A robot's column stands on a rolling frame, and this part anchors it there, between two cross tubes whose inner faces lie 220 mm before and behind the column's axis. From that axis, the column's foot has six M12 screws at (0, ±190) and (±190, ±120) mm, which pass a 3 mm deck and reach 19 mm below it, while four floor-jack sockets, 33 mm across, bear on the part's underside at (±180, ±170). The column brings up to 4 kN m of overturning moment from any side; there is free room to 450 mm sideways, and 200 are needed a year.

With 4 kN m from front or back, the hardest-pulled screw sees 4,000 × 0.19 / 0.130 = 5.9 kN; from a corner it is 6.4 kN. I want those screws to thread straight into the part, since nuts under the deck would be hard to reach. A 20 mm S235 plate takes the full 19 mm of M12 thread, about 1.6 diameters.

The plate is 440 mm square, so it fills the gap between the cross tubes and can be welded to both. The two screws on the centre line then lie 30 mm from a tube, the other four 51 mm from a jack. A jack takes the column's push but can't hold the plate down, so when those four are pulled they hang on the tubes, 100 mm away. Even with 6.4 kN on both screws of one side, that is 640 N m on the 66 mm of plate left beside the middle hole, or 145 MPa against the 235 at which S235 yields. The jacks stay under solid plate, which isn't pierced for them.

A 308 mm hole in the middle takes out nearly 12 kg and still leaves 36 mm between its edge and the nearest screw's centre. Outline and holes are laser cut, and the six threads tapped.

CAD program (CadQuery, mm):

```python
"""Bed plate."""

import cadquery as cq

BED = 440
BED_T = 20
BED_BORE = 308
COLUMN_BOLTS = [(0, -190), (190, 120), (-190, 120), (0, 190), (-190, -120), (190, -120)]

result = (
    cq.Workplane("XY")
    .rect(BED, BED)
    .extrude(BED_T)
    .edges("|Z")
    .fillet(10)
    .cut(cq.Workplane("XY").circle(BED_BORE / 2).extrude(BED_T))
    .cut(cq.Workplane("XY").pushPoints(COLUMN_BOLTS).circle(12 / 2).extrude(BED_T))
)
```
